Behind each spray opening of a window robot sits a mesh atomiser, and this piece holds it and brings it water. Origin: the opening's centre on the inner face of a 2 mm panel; z points out, y runs along the robot, mm.

The atomiser is a ⌀16 disc in a silicone ring, ⌀18.6 x 4.2 thick. The ring must seal against both the panel and your piece, squeezed to 3.4. Two thin leads come out of it at its -y side.

Screws of 2.2 x 8 come through the panel from outside at (6, 13) and (-6, -13), reaching 6 in.

Water is sucked past the back of the mesh, not pushed: silicone tubes with a 2 mm bore arrive along y from both sides, 5.2 behind the panel. The whole mesh must stay wetted, and bubbles must be carried off. Suction is about 0.15 bar. 120,000 a year, the same piece on both flanks.

The silicone ring is already a gasket, so the holder only has to squeeze it. A cup 18.9 mm across and 3.4 mm deep takes the 4.2 mm ring; when the rim meets the panel, the ring is squeezed by 0.8 and seals front and back. A notch in the cup's edge lets the leads out.

Behind the mesh lies a chamber of 12 mm diameter and 3.9 mm depth. Water enters on one side and leaves on the other, so the flow crosses the mesh and takes bubbles along. The two barbs are in line on y, 2.8 mm thick with a 2.96 mm ridge, over which the 2 mm tubes stretch. Their bores are 1 mm.

Two ears carry the screws close to the cup, in bosses 6.7 mm deep, more than the 6 mm the screws reach.

It is moulded in ABS. The mould parts through the barbs, and pins on two slides form their bores.

The part in OpenSCAD (millimetres):

```openscad
// Nozzle holder.

$fn = 96;
eps = 0.01;

DRAFT = 1;
SMALL_PILOT = 1.75;
SMALL_BOSS = 4.6;
// for silicone tube 2 x 4
BARB_D = 2.8;
BARB_RIDGE = 2.96;
BARB_BORE = 1;
BARB_L = 6;
NOZZLE_SCREWS = [[6, 13], [-6, -13]];
MIST_RING_D = 18.6;
CUP_R = 10.8;
CUP_DEPTH = 3.4;
CUP_BACK = 5.2;
CHAMBER_R = 6;
EAR_L = 6.7;

HOLDER_H = 8.8;
CHAMBER_FLOOR = 7.3;
CORNER_R = 1;
LEAD_IN = 0.4;

r = MIST_RING_D / 2 + 0.15;

// A round boss below the ear: SMALL_BOSS across at the free end, wider toward the root.
module peg() {
    length = EAR_L - CUP_BACK + eps;
    translate([0, 0, -EAR_L])
        cylinder(h = length, r1 = SMALL_BOSS / 2, r2 = SMALL_BOSS / 2 + length * tan(DRAFT));
}

// A hole for a screw, with a lead-in.
module pilot() {
    translate([0, 0, -EAR_L - eps])
        cylinder(h = EAR_L + 2 * eps, d = SMALL_PILOT);
    translate([0, 0, -LEAD_IN])
        cylinder(h = LEAD_IN + eps, r1 = SMALL_PILOT / 2,
                 r2 = SMALL_PILOT / 2 + (LEAD_IN + eps) * tan(35));
}

// An oval ear from the screw toward the cup; it narrows by the draft on its way up.
module ear(width) {
    hull()
        for (x = [0, 3])
            translate([x, 0, 0])
                cylinder(h = CUP_BACK, r1 = width / 2, r2 = width / 2 - CUP_BACK * tan(DRAFT));
}

// A hose barb along z, on a stem that reaches root behind the origin.
module barb(root = 0) {
    r = BARB_D / 2;
    rotate_extrude()
        polygon([
            [0, -root], [r + 0.05, -root], [r, BARB_L - 2.5],
            [BARB_RIDGE / 2, BARB_L - 2.3], [r - 0.1, BARB_L], [0, BARB_L]
        ]);
}

module barb_bore(behind) {
    translate([0, 0, -behind])
        cylinder(h = BARB_L + behind + eps, d = BARB_BORE);
}

// the water passes through, behind the mesh
module nozzle_ports() {
    for (k = [1, -1])
        translate([0, k * (CUP_R + 0.2), -CUP_BACK])
            rotate([-90 * k, 0, 0])
                children();
}

module cup_body() {
    top_r = CHAMBER_R + 1.5;
    bottom_r = CHAMBER_R + 1.3;
    lean = atan((top_r - bottom_r) / (HOLDER_H - CUP_BACK));
    corner_x = bottom_r + CORNER_R * (tan(lean) - 1 / cos(lean));
    steps = 24;
    rotate_extrude()
        polygon(concat(
            [[0, 0], [CUP_R - 0.1, 0], [CUP_R, -CUP_BACK], [top_r, -CUP_BACK]],
            [for (i = [0 : steps])
                let (a = -lean - (90 - lean) * i / steps)
                [corner_x + CORNER_R * cos(a), -HOLDER_H + CORNER_R + CORNER_R * sin(a)]],
            [[0, -HOLDER_H]]
        ));
}

module cup_hollow() {
    rotate_extrude()
        polygon([
            [0, eps], [r + 0.3, eps], [r + 0.3, 0], [r + 0.05, -0.3], [r, -CUP_DEPTH],
            [CHAMBER_R, -CUP_DEPTH], [CHAMBER_R - 0.1, -CHAMBER_FLOOR], [0, -CHAMBER_FLOOR]
        ]);
}

difference() {
    union() {
        cup_body();
        for (p = NOZZLE_SCREWS) {
            translate([p[0], p[1], -CUP_BACK])
                rotate(atan2(-p[1], -p[0]))
                    ear(SMALL_BOSS + 0.2);
            translate(p)
                peg();
        }
        nozzle_ports()
            barb(CUP_R - CHAMBER_R);
    }
    cup_hollow();
    nozzle_ports()
        barb_bore(CUP_R - CHAMBER_R + 1);
    for (p = NOZZLE_SCREWS)
        translate(p)
            pilot();
    // for the leads
    translate([-3.4 / 2, -CUP_R - 4 / 2, -2.9])
        cube([3.4, 4, 2.9 + eps]);
}
```
